Design the compound gear in the middle of a small robot's drive train. It turns on a fixed 2 mm steel pin at about 430 rpm, greased, and carries 20 mN m, or 57 at the motor's limit. All teeth are module 0.5 with a 20 degree pressure angle.

Heights run from the boss that it sits on; the cover's boss is at 7.95 mm.
- Driven by a 12-tooth pinion (shift +0.35), 13.5 mm away, at 4.55 to 8.25 mm.
- Drives a 104-tooth wheel (shift +0.35), 36.5 mm away, at 4.75 to 7.55 mm.
- Drives a 54-tooth idler (shift -0.35), 17 mm away, at 0.15 to 3.95 mm.

Bores will wear, and the teeth should stay in mesh. For this the idler's teeth are 0.3 module longer than standard, and the roots of the 12- and 104-tooth gears 0.3 module deeper. 200,000 a year.

The centre distances fix the teeth. At 13.5 mm from a 12-tooth pinion the wheel has 42, and the same 42 also suit the 104-tooth wheel at 36.5 mm. The idler at 17 mm asks for 14. Shifts mirror the mates: -0.35 on the wheel and +0.35 on the pinion, which thickens the small teeth.

Acetal runs well on a greased steel pin, and one injection moulding keeps both rows in line. At the limit the pinion's teeth see 57 / 3.5 = 16 N over 3.8 mm, or roughly 25 MPa in bending, which acetal bears for short spells.

The wheel is 2.8 mm wide and its teeth are 0.3 module longer than standard, so they still mesh as the bore wears. The pinion is 4.6 mm long and so keeps the wheel 0.8 mm clear of the idler. Between hub and rim the wheel thins to a 1.6 mm web for even cooling. The bore is 2.2 mm.

The part in FreeCAD (millimetres):

```python
"""Second gear, drawn at its height in the robot: the top of the boss that it sits on is at z = 38.25."""

import math
import FreeCAD as App
import Part
from FreeCAD import Vector

RUN = 0.2  # play of a moulded bore on its pin or shaft
PIN_D = 2
MODULE = 0.5
PRESSURE_ANGLE = 20
SHIFT, BACKLASH, LONG_TOOTH = 0.35, 0.1, 0.3  # in modules; the wheels' long teeth stay in mesh when the bores wear
SECOND_TEETH = 42
SECOND_PINION_TEETH = 14
LOW_MESH = (38.4, 42.2)
MID_MESH = (43, 45.8)


def polar(radius, angle):
    return Vector(radius * math.cos(math.radians(angle)), radius * math.sin(math.radians(angle)), 0)


def prism(outline, root, end):
    """An outline extruded from its root to its end."""
    return outline.translated(Vector(0, 0, root)).extrude(Vector(0, 0, end - root))


def bore(d, bottom, top, lead):
    """A through hole with a lead-in at each mouth."""
    hole = Part.makeCylinder(d / 2, top - bottom, Vector(0, 0, bottom))
    lower = Part.makeCone(d / 2 + lead, d / 2, lead, Vector(0, 0, bottom))
    upper = Part.makeCone(d / 2, d / 2 + lead, lead, Vector(0, 0, top - lead))
    return hole.multiFuse([lower, upper]).removeSplitter()


def gear_outline(teeth, module, shift=0.0, addendum=1.0, dedendum=1.25, thinning=BACKLASH):
    """Involute spur teeth, the first on +x."""
    pitch, angle = module * teeth / 2, math.radians(PRESSURE_ANGLE)
    base, tip, root = pitch * math.cos(angle), pitch + (addendum + shift) * module, pitch - (dedendum - shift) * module

    def flank(radius, side, tooth):
        roll = math.acos(min(base / radius, 1))
        half = (math.pi / 2 + 2 * shift * math.tan(angle) - thinning) / teeth + math.tan(angle) - angle - math.tan(roll) + roll
        return polar(radius, tooth * 360 / teeth + side * math.degrees(half))

    start, edges = max(base, root), []
    radii = start, 0.6 * start + 0.4 * tip, tip
    for k in range(teeth):
        if start > root:
            edges.append(Part.LineSegment(flank(root, -1, k), flank(start, -1, k)).toShape())
        edges.append(Part.Arc(*[flank(radius, -1, k) for radius in radii]).toShape())
        edges.append(Part.Arc(flank(tip, -1, k), polar(tip, k * 360 / teeth), flank(tip, 1, k)).toShape())
        edges.append(Part.Arc(*[flank(radius, 1, k) for radius in reversed(radii)]).toShape())
        if start > root:
            edges.append(Part.LineSegment(flank(start, 1, k), flank(root, 1, k)).toShape())
        edges.append(Part.Arc(flank(root, 1, k), polar(root, (k + 0.5) * 360 / teeth), flank(root, -1, k + 1)).toShape())
    return Part.Face(Part.Wire(edges))


def spur(teeth, shift, addendum=1.0):
    """Wheels, shifted inward, have long teeth; their mates have deep roots."""
    if shift < 0:
        return gear_outline(teeth, MODULE, shift, addendum + LONG_TOOTH)
    return gear_outline(teeth, MODULE, shift, addendum, 1.25 + LONG_TOOTH)


def gear_disc(teeth, shift, levels, hub_d):
    """A spur wheel with a rim, a hub, and a web sunk between them."""
    disc = prism(spur(teeth, shift), *levels)
    rim, sunk = MODULE * teeth / 2 - 2.2, levels[0] + 1.6
    recess = Part.makeCone(rim - 0.3, rim, levels[1] - sunk, Vector(0, 0, sunk))
    hub = Part.makeCone(hub_d / 2 + 0.3, hub_d / 2, levels[1] - sunk, Vector(0, 0, sunk))
    return disc.cut(recess.cut(hub))


gear = gear_disc(SECOND_TEETH, -SHIFT, MID_MESH, 5)
gear = gear.fuse(prism(spur(SECOND_PINION_TEETH, SHIFT), LOW_MESH[0], MID_MESH[0])).removeSplitter()
gear = gear.cut(bore(PIN_D + RUN, LOW_MESH[0], MID_MESH[1], 0.2))

result = gear
Part.show(result)
```
